Where a conveyor belt runs on to its drum, fingers can be drawn in from inside the loop. We need a guard there at both drums, 40 a year in all.

From the drum's axis: the drum is 75 mm across and 374 mm long, with hub rims out to 190 mm each side of the middle. The belt is 370 mm wide, and its inner faces lie 37.5 mm above and below the axis. The side frames are 211 mm from the middle. On each frame a bearing plate, 10 mm thick and 56 mm high, ends 57 mm from the axis. That end has M4 threads 18 mm above and below the axis, 206 mm from the middle. At the tail drum the plates move 10 mm each way for tensioning, and the slider bed ends 74 mm from the axis.

EN 619 asks for gaps under 5 mm to drum and belt, and the space beside the belt must be closed too. Expect wet compost.

One channel fills both wedges. It is folded from 2 mm 5052, laser-cut first, and stays bare in the wet. Its back screws to the ends of the bearing plates through four 4.5 mm holes, so the guard travels with the drum and its gaps stay as set.

The channel is 68 mm high. Its flanges lie 34 mm from the axis, which leaves 3.5 mm to the belt. They end 26 mm short of the axis plane; there the inner corner is √(26² + 32²) - 37.5 = 3.7 mm from the drum.

Beyond 192 mm from the middle the flanges run on as ears, to 1 mm from the axis plane. They close the space beside the belt and pass 2 mm outside the hub rims. The flanges' inner faces are 64 mm apart, so they straddle the 56 mm plates.

The back stands 59 mm from the axis. With 4 mm screw heads and 10 mm of travel it comes to 73 mm, just clear of the bed.

The model, in CadQuery:

```python
"""Nip guard. Inside the belt's loop, it fills both wedges between belt and drum.

The outer face of its back is z = 0, and the drum's axis lies at x = 0, z = -59. x points up, and y runs across the belt from its middle.
"""

import cadquery as cq

CLEAR = {3: 3.4, 4: 4.5, 5: 5.5, 6: 6.6, 8: 9, 10: 11}
FRAME_X = 214
FRAME_T = 3
BED_X = FRAME_X - FRAME_T
NUT_PLATE_L = 114
NUT_PLATE_T = 10
GUARD_T = 2
GUARD_H = 68
GUARD_X = BED_X - 0.5
GUARD_SCREW = 18
NIP_GUARD_TIP = 26
GUARD_AT, GUARD_EAR_X, GUARD_EAR_TIP = NUT_PLATE_L / 2 + GUARD_T, 192, 1  # the ears close the gap beside the belt
GUARD_SCREWS = [(a * GUARD_SCREW, b * (BED_X - NUT_PLATE_T / 2)) for a in (-1, 1) for b in (-1, 1)]


def channel(width, depth, t, length):
    """A folded channel along y, bent at one thickness: its back lies on z = 0, its flanges point to -z."""
    base = cq.Workplane("XY", origin=(0, 0, -depth))
    outer = base.box(width, length, depth, centered=(True, True, False)).edges("|Y and >Z").fillet(2 * t)
    inner = base.box(width - 2 * t, length, depth - t, centered=(True, True, False)).edges("|Y and >Z").fillet(t)
    return outer.cut(inner)


tip = NIP_GUARD_TIP

between_ears = cq.Workplane("XY", origin=(0, 0, -GUARD_AT)).box(
    GUARD_H, 2 * GUARD_EAR_X, tip, centered=(True, True, False)
)

result = (
    channel(GUARD_H, GUARD_AT - GUARD_EAR_TIP, GUARD_T, 2 * GUARD_X)
    .cut(between_ears)
    .copyWorkplane(cq.Workplane("XY"))
    .pushPoints(GUARD_SCREWS)
    .hole(CLEAR[4], GUARD_T)
)
```
